The left end of a row of seven air-valve bases takes in supply air, lets out exhaust, anchors the row and passes the control wires. In mm: x inward from the outer face, y from the front, z from the machine plate.

- Bases bear on it at x 40.
- A 3 mm plate, 0.6 below that face, covers it. Its windows, y/z: supply 71-79/27.5-46; exhausts 38.5-56.5/38.5-46 and 93-104.5/30.5-46; pilot exhaust 93-104.5/5.3-11.7; wires 126-148/43.2-49.8.
- Two M5 rods at y/z 43/19 and 113/36 screw in 9.5 and pull 4 kN each.
- Front ports: G1/2 supply, Rp3/4 silencer, G1/8 pilot exhaust, G1/8 blind spare.
- A bus unit covers y 44-123.5 outside, up to z 56, with M4 screws at 117/16 and 117/38. A 17.8 x 5 connector passes behind it. Inside, a clamp with an M4 screw at x/y/z 16/131/32 holds its cable.
- M6 bolts to the machine, indoors, 5 to 50 °C.
- 7 bar, 9 at proof.
- 10,000 a year.

Four things must stay apart in here: supply, exhaust, pilot exhaust and wires. I give each a room cored from the inner side, so one plate shuts them all. With thick bosses beside thinner walls, and 10,000 a year, gravity die casting in A356 suits it. Sealing faces, ports and threads are machined.

Both exhaust windows open into one room, which rises past the supply to the silencer port at z 74. The 26.4 mm thread there leaves 3.2 mm of metal to the plate's recess, and 1.6 mm at its inner end, to the corner of the sealing cord's groove.

Walls are about 4.5 mm thick at their mouths. A 2.5 mm groove for a sealing cord leaves 1 mm on each side for the plate to bear on.

Each rod loads the casting's thread, whose ridges are 7/8 of a pitch wide at their roots, with about 4,000 / (7/8 x π x 5 x 9.5) = 31 MPa.

A 19.5 x 8 mm slot passes the connector into an alley walled off from the air. The slotted feet stand at the front and rear, clear of the bus unit.

The model, in build123d:

```python
"""Left block."""

from math import radians, tan
from build123d import *

POUR_STOCK = 1.2
THREAD_PITCH = {2.5: 0.45, 3: 0.5, 4: 0.7, 5: 0.8, 6: 1, 12: 1}
G18, G12, RP34 = (9.73, 0.907, 9, 8.8), (20.96, 1.814, 15.5, 19), (26.44, 1.814, 16.5, 24)      # ISO 228 and ISO 7-1, all parallel: diameter, pitch, depth, drill
DEPTH = 166
JOINT_GAP = 1.2
TIE_RODS = [(43, 19), (113, 36)]
ROD_GRIP = 9.5
BLOCK_W, BLOCK_H, BLOCK_R, BLOCK_FLOOR, BLOCK_SOLE = 40, 96, 4, 4, -POUR_STOCK - 1
FOOT_L, FOOT_W, FOOT_H, FOOT_SLOT, FOOT_BOLT = 20, 21, 11.5, 7, 11.5
OUTER_PAD = [(5, 14), (26, 14), (26, 0), (139, 0), (139, 14), (161, 14), (161, 90.5), (5, 90.5)]   # stock under the risers, faced off
EXHAUST_PORT, SUPPLY_PORT, PE_PORT = (20, 74), (20, 40), (8.5, 20)
PILOT_PORT = (26, 11)                           # for outside pilot air; it stays blind, as these valves take theirs from P
PORTS = [(EXHAUST_PORT, RP34, 23.5), (SUPPLY_PORT, G12, 22.5), (PE_PORT, G18, 19), (PILOT_PORT, G18, 12)]       # place, thread, depth drilled
SPOT_D, SPOT_L = 28, 1                          # the supply washer's seat
PLATE_T, RECESS_Y, RECESS_TOP, RECESS_R = 3, (8, 163.5), 93.5, 8
LUMP, LUMP_R, NOOK_R = (15.5, 85), 4.5, 2.5     # the boss in the recess's upper front corner
RECESS_X = BLOCK_W - PLATE_T - JOINT_GAP / 2
BLOCK_WALL = 4.5
CORD_GROOVE = (2.5, 1.6)
ALLEY_Y = 82                                    # the wall that ends the alley from the wiring room to the cable slot
BLOCK_CELLS = [                                 # middle lines of the walls round supply, exhaust, pilot exhaust and wiring
    [(18, 25), (ALLEY_Y, 25), (ALLEY_Y, 49), (59, 49), (59, 36), (36, 36), (36, 55), (18, 55)],
    [(18, 55), (36, 55), (36, 36), (59, 36), (59, 49), (ALLEY_Y, 49), (ALLEY_Y, 28), (107, 28), (107, 91), (18, 91)],
    [(13, 3), (107, 3), (107, 14), (ALLEY_Y, 14), (ALLEY_Y, 25), (13, 25)],
    [(107, 3), (161, 3), (161, 87), (157, 91), (107, 91), (107, 28), (ALLEY_Y, 28), (ALLEY_Y, 14), (107, 14)]]
WALL_SCREWS, BOSS_SCREWS, SCREW_LOOP = [(13, 29.5), (13, 52)], [(72, 53), *[(y, 87) for y in (34, 69, 103, 144)]], 8
PLATE_SCREWS, PLATE_THREAD = WALL_SCREWS + BOSS_SCREWS, 8
SLOT_AT, CABLE_SLOT, SLOT_R, SLOT_DRAFT = (94.75, 21), (19.5, 8), 2.5, 3        # passes the control wires' connector, 17.8 x 5
CLAMP_AT, CLAMP_BOSS, CLAMP_THREAD = (16, 131, 32), 10, 8       # the seat of the control wires' clamp
SERIAL_Y = 77
FLANGE_THREAD = 11
SERIAL_SCREWS = [(40, 16), (40, 38)]
X, Y, Z = Vector(1, 0, 0), Vector(0, 1, 0), Vector(0, 0, 1)
ADD, CUT, KEEP = Mode.ADD, Mode.SUBTRACT, Mode.INTERSECT


def corners(points, r=0):
    """Corners (u, v, radius) of an outline."""
    if len(points) == 2:
        (a, b), (c, d) = points
        points = [(a, b), (c, b), (c, d), (a, d)]
    return [(*p, r)[:3] for p in points]


def centred(u, v, w, h):
    return [(u - w / 2, v - h / 2), (u + w / 2, v + h / 2)]


def inset(points, by):
    """A rectangle, or an anticlockwise outline, with its edges moved inward."""
    if len(points) == 2:
        (a, b), (c, d) = points
        return [(a + by, b + by), (c - by, d - by)]
    p = [Vector(q) for q in points]
    inward = [Z.cross(b - a).normalized() for a, b in zip(p, p[1:] + p[:1])]
    return [tuple(q + (m + n) * by / (1 + m.dot(n)))[:2] for q, m, n in zip(p, inward[-1:] + inward, inward)]


def prism(plane, points, depth, angle=0, r=0, mode=CUT):
    """An outline drawn out along the plane's normal, narrowing by the draft angle."""
    points = corners(points, r)
    with BuildSketch() as outline:
        Polygon(*[p[:2] for p in points], align=None)
        for u, v, radius in points:
            if radius:
                fillet(outline.vertices().sort_by_distance((u, v, 0))[0], radius)
    way = plane.z_dir * (1 if depth > 0 else -1)
    solid = Solid.extrude((plane * outline.sketch).face(), way * abs(depth))
    if angle:
        solid = solid.draft([f for f in solid.faces() if abs(f.normal_at().dot(way)) < 0.5], Plane(plane.origin, z_dir=way), angle)
    add(solid, mode=mode)


def cords(plane, outlines, width, depth, mode):
    """A net of strips along the edges of outlines."""
    with BuildSketch() as net:
        for outline in outlines:
            p = [Vector(q[:2]) for q in corners(outline)]
            for a, b in zip(p, p[1:] + p[:1]):
                add(Plane((a + b) / 2, x_dir=b - a) * SlotCenterToCenter((b - a).length, width, mode=Mode.PRIVATE))
    add(Solid.extrude((plane * net.sketch).face(), plane.z_dir * depth), mode=mode)


def block(x, y, z, mode=CUT):
    with Locations((min(x), min(y), min(z))):
        Box(abs(x[1] - x[0]), abs(y[1] - y[0]), abs(z[1] - z[0]), align=Align.MIN, mode=mode)


def turned(profile, at=(0, 0, 0), way=Z, mode=ADD):
    """A profile of (diameter, height) revolved about an axis."""
    face = Face(Wire.make_polygon([(d / 2, 0, h) for d, h in profile]))
    add(Plane(at, z_dir=way) * Solid.revolve(face, 360, Axis.Z), mode=mode)


def pin(at, way, d, length, angle=0, mode=CUT):
    """A round hole or boss, narrowing by the draft angle."""
    turned([(0, 0), (d, 0), (d - 2 * length * tan(radians(angle)), length), (0, length)], at, way, mode)


def tapped(at, way, d, depth):
    """A blind thread, and its core hole two pitches deeper."""
    core, end = d - THREAD_PITCH[d], depth + 2 * THREAD_PITCH[d]
    turned([(0, 0), (d, 0), (d, depth), (core, depth), (core, end), (0, end + 0.3 * core)], at, way, CUT)


def recess(less=0):
    front, rear, top, y, z = RECESS_Y[0] + less, RECESS_Y[1] - less, RECESS_TOP - less, LUMP[0] + less, LUMP[1] - less
    return [(front, -10, 0), (rear, -10, 0), (rear, top, RECESS_R - less), (y, top, NOOK_R - less), (y, z, LUMP_R + less), (front, z, NOOK_R - less)]


def port_cores(s=1):
    for (x, z), (_, _, _, drill), depth in PORTS:
        pin((s * x, 0, z), Y, drill - 2 * POUR_STOCK, depth - 0.5, 1.5)


SCREW_LOOPS = [centred(y, z, SCREW_LOOP, SCREW_LOOP) for y, z in BOSS_SCREWS]


def block_casting(left):
    """Drawn as the left block; the right one is its mirror image, with plain holes for the rods."""
    inner, deep = Plane.YZ.offset(BLOCK_W + POUR_STOCK), RECESS_X + POUR_STOCK - BLOCK_FLOOR
    with BuildPart() as p:
        prism(inner, [(-5, BLOCK_SOLE), (DEPTH, BLOCK_H)], -BLOCK_W - POUR_STOCK, 1, mode=ADD)
        block((0, 2 * BLOCK_W), (0, DEPTH), (-5, BLOCK_H), KEEP)
        fillet([e for e in p.edges() if e.center().Z > 1 and e.center().X < BLOCK_W], BLOCK_R)
        for y in (0, DEPTH - 1 - FOOT_W):
            prism(Plane.YZ.offset(BLOCK_R), [(y - (y == 0) * 5, BLOCK_SOLE + 0.7), (y + FOOT_W, FOOT_H + 0.3)], -BLOCK_R - FOOT_L, 1, mode=ADD)
            slot = [(-FOOT_BOLT + FOOT_SLOT / 2, y + (FOOT_W + s * FOOT_SLOT) / 2, FOOT_SLOT / 2 - 0.2) for s in (-1, 1)]
            prism(Plane.XY.offset(BLOCK_SOLE), slot + [(-FOOT_L - 1, v + s * 0.3, 0) for (_, v, _), s in zip(slot[::-1], (1, -1))], FOOT_H + 4)
        block((-2 * FOOT_L, BLOCK_W), (-9, 0), (-5, BLOCK_H))
        prism(Plane.YZ, OUTER_PAD, -POUR_STOCK, 10, 2, ADD)
        prism(inner, recess(POUR_STOCK), RECESS_X - BLOCK_W, 3)
        for cell in BLOCK_CELLS:
            prism(Plane.YZ.offset(RECESS_X + POUR_STOCK), inset(cell, BLOCK_WALL / 2), -deep, 1.7, 2.5)
        for y, z in TIE_RODS:
            pin((BLOCK_FLOOR, y, z), X, 14.5, deep, 1.7, ADD)
        for loop in SCREW_LOOPS:
            prism(Plane.YZ.offset(BLOCK_FLOOR), inset(loop, -3), deep, 1.7, 4, ADD)
        port_cores()
        if left:
            prism(Plane.YZ.offset(-POUR_STOCK), centred(*SLOT_AT, *CABLE_SLOT), POUR_STOCK + BLOCK_FLOOR, SLOT_DRAFT, SLOT_R)
            pin((BLOCK_FLOOR, *CLAMP_AT[1:]), X, CLAMP_BOSS, CLAMP_AT[0] + POUR_STOCK - BLOCK_FLOOR, 3, ADD)
            for y, z in SERIAL_SCREWS:
                pin((BLOCK_FLOOR, SERIAL_Y + y, z), X, 10, FLANGE_THREAD + 1, 3, ADD)
        else:
            for y, z in TIE_RODS:
                pin((RECESS_X + POUR_STOCK, y, z), -X, 7, RECESS_X + 2 * POUR_STOCK, 1.1)
    return p.part if left else mirror(p.part, Plane.YZ)


left = True

s = 1 if left else -1
with BuildPart() as p:
    add(block_casting(left))
    block((-s * FOOT_L, s * BLOCK_W), (0, DEPTH), (0, BLOCK_H), KEEP)
    prism(Plane.YZ, inset(OUTER_PAD, -1), -2 * s * POUR_STOCK)
    prism(Plane.YZ.offset(s * RECESS_X), recess(), s * BLOCK_W)
    cords(Plane.YZ.offset(s * RECESS_X), BLOCK_CELLS + SCREW_LOOPS, CORD_GROOVE[0], -s * CORD_GROOVE[1], CUT)
    for (x, z), (d, _, thread_l, drill), depth in PORTS:
        pin((s * x, 0, z), Y, d, thread_l)
        pin((s * x, 0, z), Y, drill, depth)
    pin((s * SUPPLY_PORT[0], 0, SUPPLY_PORT[1]), Y, SPOT_D, SPOT_L)
    for y, z in PLATE_SCREWS:
        tapped((s * RECESS_X, y, z), -s * X, 3, PLATE_THREAD)
    if left:
        for y, z in TIE_RODS:
            tapped((RECESS_X, y, z), -X, 5, ROD_GRIP + 1.5)
        for y, z in SERIAL_SCREWS:
            tapped((0, SERIAL_Y + y, z), X, 4, FLANGE_THREAD)
        pin(CLAMP_AT, X, CLAMP_BOSS, POUR_STOCK)
        tapped(CLAMP_AT, -X, 4, CLAMP_THREAD)

result = p.part
```
